Needed: a long hollow shaft that takes torque from a gear at a robot's elbow to a splined shaft in its wrist. All positions are in mm from the rear end.

- Gear, 35 bore with a 10 mm keyway, at 5 to 29, fitted from the rear
- Ball bearing 35 × 47 × 7 at 29 to 36; its inner ring must slide on
- Outside: turns in a tube of 43 bore; a 40 × 52 × 7 seal runs on it at 680 to 687
- Inside: a 22 mm shaft turns separately; its 22 × 30 × 4 seal is held at 798 to 802
- Front: an external involute spline, module 0.8, 40 teeth, 33.6 over its tips, enters from 838 back to 818 and needs end room
- 39 N m at peak, 2,340 rpm
- 300 a year

The neighbours leave a ring between 22 and 43 mm for this shaft. I use 40 mm outside and a 25 mm bore, so there are 1.5 mm of air on either side. It is turned from drawn 42CrMo4 tube, 838 mm long.

The rear seat is 34.98 mm, so gear and bearing both slide on. A 38.5 mm shoulder stops the bearing's inner ring, and a circlip groove holds the gear. The 3.7 mm keyseat leaves 1.3 mm over the bore, the thinnest place.

The front is bored to 31 mm and the spline is broached over the last 20 mm. A 5 mm groove behind it gives the broach its run-out and the mating shaft its end room. Tooth overlap is 1.3 mm, so 39 N m presses the flanks with only 2.3 MPa. A 30 mm step holds the inner seal. The outer seal's track is ground to 39.9 mm.

The part in CadQuery (millimetres):

```python
"""J5 drive shaft. Its rear end lies at z = 209, so z here is 209 more than a position in the brief; only in SPLINES does it run back from the wrist's centre, which lies at z = 1305."""

import math
import cadquery as cq

FOREARM_L = 1305
LEAD = 0.5
SLIDE = 0.02  # play of a bearing's sliding ring
CIRCLIPS = {35: (33, 1.6)}  # DIN 471 on shafts: groove diameter and width
KEYS = {35: (10, 3.7, 2.3)}  # DIN 6885-3 by shaft: width, depth in the shaft, height above it


def polar(radius, angle):
    return radius * math.cos(math.radians(angle)), radius * math.sin(math.radians(angle))


def spun(d0, d1, z, width):
    """A ring between two diameters that starts at z."""
    return (
        cq.Workplane("XZ")
        .moveTo(d0 / 2, z)
        .rect((d1 - d0) / 2, width, centered=False)
        .revolve(360, (0, 0, 0), (0, 1, 0))
    )


BACKLASH = 0.04
LAND = 0.1  # ground off a drawn tube where a seal runs, within the seal's h11


def half_tooth(module, count, radius):
    """Half the angle that a 20 degree involute tooth takes at this radius."""
    involute = lambda a: math.tan(a) - a
    base = module * count / 2 * math.cos(math.radians(20))
    return math.degrees((math.pi / 2 - BACKLASH) / count + involute(math.radians(20)) - involute(math.acos(min(base / radius, 1))))


def spline_bore(m, n):
    """The section that the broach cuts for a hobbed involute spline."""
    radii, play = [m * (n / 2 + k) for k in (-0.75, 0, 0.6, 1.25)], math.degrees(2 * SLIDE / (m * n))
    return [polar(r, 360 * k / n + way * (half_tooth(m, n, r) + play)) for k in range(n) for way in (-1, 1) for r in radii[::-way]]


def tip(module, count):
    return module * (count + 2)


TUBE_SEAL = (40, 52, 7)
KEY_SHAFT, KEY_Z, KEY_L = 35, 226, 22
SPLINES, SPLINE_L = {"J5": (0.8, 40, 255, 278), "J6": (0.8, 16, 284, 306)}, 20  # module, count, z0, z1
TUBE_END = {name: FOREARM_L - z1 + SPLINE_L for name, (_, _, _, z1) in SPLINES.items()}
SPLINE_ROOM = 5
SEAL_X = {"J5": 889, "J6": TUBE_END["J6"] - 12}

module, count = SPLINES["J5"][:2]
start, end = 209, TUBE_END["J5"]
broached = end - SPLINE_L
seat_r = (35 - SLIDE) / 2
step = (40 - 38.5) / 2 / 3

outside = [
    (seat_r - LEAD, start), (seat_r, start + LEAD),
    (seat_r, 245), (38.5 / 2 - LEAD, 245), (38.5 / 2, 245 + LEAD),
    (38.5 / 2, 247), (20 - step, 247), (20, 247 + step),
    (20, end - LEAD), (20 - LEAD, end),
]
inside = [
    (12.5 + LEAD, start), (12.5, start + LEAD),
    (12.5, SEAL_X["J6"]), (15, SEAL_X["J6"]),
    (15, SEAL_X["J6"] + 5), (15.5, SEAL_X["J6"] + 5),
    (15.5, end - LEAD), (15.5 + LEAD, end),
]
part = cq.Workplane("XZ").polyline(outside + inside[::-1]).close().revolve(360, (0, 0, 0), (0, 1, 0))

# circlip groove, spline relief and the plunge-ground track of the shaft seal
clip_d, clip_width = CIRCLIPS[35]
part = part.cut(spun(clip_d, 35 + 2, 212.4, clip_width))
part = part.cut(spun(31 - 2, tip(module, count) + 1, broached - SPLINE_ROOM, SPLINE_ROOM))
part = part.cut(spun(TUBE_SEAL[0] - LAND, TUBE_SEAL[0] + 2, SEAL_X["J5"] - 3, TUBE_SEAL[2] + 6))

# broached spline
part = part.cut(
    cq.Workplane("XY", origin=(0, 0, broached))
    .polyline(spline_bore(module, count))
    .close()
    .extrude(SPLINE_L)
)

# keyseat
key_width, key_depth, _ = KEYS[KEY_SHAFT]
part = part.cut(
    cq.Workplane("YZ", origin=(KEY_SHAFT / 2 - key_depth, 0, KEY_Z))
    .slot2D(KEY_L, key_width, 90)
    .extrude(key_depth + 1)
)

result = part
```
